A robot floor track needs a plate across each end of its bed to hold the two end buffers. Take the floor and the bed's middle as datum. The bed offers two closed beam ends, 152.4 mm square, centred 350 mm either side at a height of 176.2 mm, each tapped M16 at the corners of a 100 mm square. The buffers sit 400 mm either side at a height of 422 mm, each on an M12 stud that enters 14 mm, with a 30 mm round standoff against the plate. In a crash each pushes outward, away from the bed, with 18 kN. The plate also closes a sheet trough that reaches 368 mm either side and up to 400 mm. A knob with an M10 stud, 15 mm long, goes into one side edge at a height of 455 mm. Keep the lower edge well off the floor. Indoor use; 120 plates a year.

The buffers sit well above the beams, so a crash bends the plate about the upper row of screws: 18 kN x 196 mm = 3.5 kN m a side. If the load spreads at 45 degrees and is cut off by the plate's edge, it reaches that row 241 mm wide, or 206 mm less the two holes. At 19.05 mm thickness the stress is 283 MPa. S235 would yield; S355 of this thickness holds 345 MPa.

A flat laser-cut plate does the job without ribs. It is 860 x 400 mm and stands from 85 to 485 mm above the floor, which covers the trough's end and the full height of the buffers.

Eight 17.5 mm holes take M16 screws. An upper one sees about 22 kN in the crash. The buffer holes are tapped M12 right through. The knob's M10 thread is drilled into the edge at mid-thickness, 18 mm deep. The upper corners have a 20 mm radius.

The model, in FreeCAD:

```python
"""End plate, drawn lying flat: x runs across the bed, y up from the plate's middle, 285 mm above the floor, and z from the outer face toward the bed."""

import math
import FreeCAD as App
import Part
from FreeCAD import Vector

PLATE = 19.05
PITCH = {5: 0.8, 6: 1, 8: 1.25, 10: 1.5, 12: 1.75, 16: 2, 20: 2.5}
CLEAR = {5: 5.5, 6: 6.6, 8: 9, 10: 11, 12: 13.5, 16: 17.5}
DRILL_POINT = 140
RAIL_X = 350
BEAM, BEAM_Z = 152.4, 100
BEAM_MID = BEAM_Z + BEAM / 2
END_W, END_H, END_Z, END_R = 860, 400, 285, 20
END_SCREWS = 100  # side of each square of four
KNOB_Z = 455
KNOB_TAP = 18
BUFFER_X = 400
BUFFER_Z = 422
BUFFER_THREAD = 12
RIGHT = App.Rotation(Vector(0, 1, 0), 90)


def grid(across, along):
    return [(i * across / 2, j * along / 2) for i in (-1, 1) for j in (-1, 1)]


def tap_drill(d):
    return round(d - PITCH[d] + 0.01, 1)


def drill_point(d):
    return d / 2 / math.tan(math.radians(DRILL_POINT / 2))


def blind_thread(d, depth):
    """A blind tapped hole from z = 0 down, with the core hole three pitches deeper."""
    core, drilled, point = tap_drill(d) / 2, depth + 3 * PITCH[d], drill_point(tap_drill(d))
    down = Vector(0, 0, -1)
    thread = Part.makeCylinder(d / 2, depth, Vector(0, 0, 0), down)
    drill = Part.makeCylinder(core, drilled - depth, Vector(0, 0, -depth), down)
    tip = Part.makeCone(core, 0, point, Vector(0, 0, -drilled), down)
    return thread.multiFuse([drill, tip]).removeSplitter()


END_HOLES = [(side * RAIL_X + x, BEAM_MID - END_Z + y) for side in (-1, 1) for x, y in grid(END_SCREWS, END_SCREWS)]
BUFFER_HOLES = [(side * BUFFER_X, BUFFER_Z - END_Z) for side in (-1, 1)]


def upright_edges(shape, side):
    """The edges along z at the bottom (side = -1) or the top (side = 1) of the plate."""
    return [e for e in shape.Edges if e.BoundBox.ZLength > PLATE / 2 and side * e.CenterOfMass.y > 0]


plate = Part.makeBox(END_W, END_H, PLATE, Vector(-END_W / 2, -END_H / 2, 0))
plate = plate.makeFillet(3, upright_edges(plate, -1))
plate = plate.makeFillet(END_R, upright_edges(plate, 1))

holes = [Part.makeCylinder(CLEAR[16] / 2, PLATE, Vector(x, y, 0)) for x, y in END_HOLES]
holes += [Part.makeCylinder(BUFFER_THREAD / 2, PLATE, Vector(x, y, 0)) for x, y in BUFFER_HOLES]
knob = App.Placement(Vector(END_W / 2, KNOB_Z - END_Z, PLATE / 2), RIGHT)
holes.append(blind_thread(10, KNOB_TAP).transformed(knob.toMatrix()))

result = plate.cut(holes)
Part.show(result)
```
